- Job: hold the two M5 screws that fix a ball nut to a hollow aluminium beam, 20 mm thick and 40 mm wide. The beam's walls are too thin for threads.
- The ball nut's flange, 10 mm thick, lies on the other side of the beam. Its screws are M5 x 35 and stand 19 mm to each side of the screw axis, along the beam.
- In one of its two places the nut's 28 mm body passes through this part.
- Ball bushes in the same beam stand 5 mm proud of the face that this part lies on. In the other place, where the nut's body points away from this part, they stop the stroke, so nothing may stand out further than they do.
- Load: 960 N along the screw axis when the drive stalls, either way.
- 1,000 a year, two in each machine.

A flat plate with two threads does the job, so it is laser cut from S235, tapped M5 and blackened. Steel gives firm threads in little depth.

The thickness is 5 mm. Flange, beam and plate then add up to 10 + 20 + 5 = 35 mm, the length of the screws, which end flush. It is also as far as the bushes stand out. A stall puts 480 N on each screw, which five millimetres of M5 thread in steel carries easily.

The 28.6 mm bore clears the nut's body by 0.3 mm all round and leaves 2.2 mm of steel between bore and thread. The outline is 52 x 36 mm. The width stays inside the beam's 40 mm face, and the length leaves 7 mm beyond each screw's centre. The corners have a 10 mm radius.

The model, in OpenSCAD:

```openscad
// Nut plate. Takes the screws of a ball nut behind the hollow beam..

$fn = 96;

big_nut_r = 38 / 2;
nut_plate_l = 52;
nut_plate_w = 36;
nut_plate_t = 5;
nut_plate_r = 10;
nut_plate_bore = 28.6;

module rounded_rectangle(l, w, r) {
    offset(r = r)
        square([l - 2 * r, w - 2 * r], center = true);
}

linear_extrude(height = nut_plate_t)
    difference() {
        rounded_rectangle(nut_plate_l, nut_plate_w, nut_plate_r);
        circle(d = nut_plate_bore);
        for (x = [-big_nut_r, big_nut_r])
            translate([x, 0])
                circle(r = 2.5);  // M5
    }
```
